The swinging arm of a robot stands off from its drive sprocket on a short square tube. Each end of that tube needs a closing piece that passes the torque on.

- The tube is 60 mm square outside and 56 mm inside, with sharp inner corners.
- On the other side lies a flat face: the arm's tube at one end, the sprocket at the other.
- Four long M5 screws clamp the whole stack, 14 mm either side of the axis both ways.
- The arm's leads run along the axis through a rubber grommet 18 mm across and 7 mm long.
- The drive gives 38 N m, and 77 N m for short peaks, in both directions.
- The tube must not turn against its ends if the screws lose some clamping force.
- Two pieces a year are enough.

Clamping friction alone could let the tube slip round, so the plate gets a square boss that enters the tube and keys it. It is milled from a 6061 block; sheet has no second level, and two pieces a year don't pay for a tool.

The boss is 55.8 mm square for the 56 mm bore and stands 4 mm high. Its corners are rounded to 3 mm, which suits a cutter and clears the tube's sharp ones. If the friction went, 77 N m would press near the corners with about 77 / (4 × 0.025) = 770 N a side.

The flange is 62 mm square and 3 mm thick, so the tube's whole end bears on it with 1 mm to spare. Together they are 7 mm thick, the grommet's length, and an 18 mm hole takes it. Four 5.2 mm holes pass the screws. Both ends of the tube use the same piece.

CAD program (CadQuery, mm):

```python
"""Spigot plate."""

import cadquery as cq

WALL = 2
BOLT_HOLE = 5.2
GUSSET = 3
CORNER = 3  # corner radius of flange and boss
PLUG_PLAY = 0.2
HUB_BOLTS = [(a * 14, b * 14) for a in (-1, 1) for b in (-1, 1)]
SPIGOT_W = 60
GROMMET_HOLE = 18
SPIGOT_BOSS = 4

half, key = SPIGOT_W / 2 + 1, (SPIGOT_W - 2 * WALL - PLUG_PLAY) / 2

flange = (
    cq.Workplane("XY")
    .rect(2 * half, 2 * half)
    .extrude(GUSSET)
    .edges("|Z")
    .fillet(CORNER)
)
boss = (
    cq.Workplane("XY", origin=(0, 0, GUSSET))
    .rect(2 * key, 2 * key)
    .extrude(SPIGOT_BOSS)
    .edges("|Z")
    .fillet(CORNER)
)
plate = (
    flange.union(boss)
    .cut(cq.Workplane("XY").circle(GROMMET_HOLE / 2).extrude(GUSSET + SPIGOT_BOSS))
    .cut(cq.Workplane("XY").pushPoints(HUB_BOLTS).circle(BOLT_HOLE / 2).extrude(GUSSET + SPIGOT_BOSS))
)

result = plate
```
